A horizontal steel deck in a disinfecting robot keeps drips off the electrics below it. Two round plastic fittings, a cable post and a drain, pass through the deck. Each needs a seal between its flange and the deck.

- Hole in the deck: 33.4 mm.
- Spigot of the fitting, through the hole: 33 mm.
- Flange: 44 mm across, flat, parallel to the deck.
- Gap between flange and deck once assembled: 2 mm, set by the fittings' length.
- One flange lies above the deck, the other below; the same seal must serve both.
- Liquid: splashes and condensed disinfectant, with no pressure to speak of.
- Clamping is light, since the fittings are thin plastic.
- Needed: 4,000 a year.

The gap is fixed at 2 mm and the plastic flange can't press hard, so the seal has to be soft and thicker than the gap. I take closed-cell EPDM foam, 3 mm thick. It is squeezed by a third, which takes up unevenness in the deck with little force.

The ring follows its neighbours: a bore of 33 mm centres it on the spigot, and an outside of 44 mm uses the whole flange. Against the deck's 33.4 mm hole that leaves a sealing land of (44 - 33.4) / 2 = 5.3 mm.

Both faces are flat and alike, so it can't be fitted the wrong way up and serves above or below the deck. A steel-rule die cuts bore and rim from sheet in one stroke.

The model, in FreeCAD:

```python
"""Deck gasket."""

import FreeCAD as App
import Part
from FreeCAD import Vector

CABLE_HOLE = 33
DECK_FLANGE = 44
GASKET_T = 3

d = DECK_FLANGE
bore = CABLE_HOLE

tube = Part.makeCylinder(d / 2, GASKET_T)
tube = tube.cut(Part.makeCylinder(bore / 2, GASKET_T))

result = tube
Part.show(result)
```
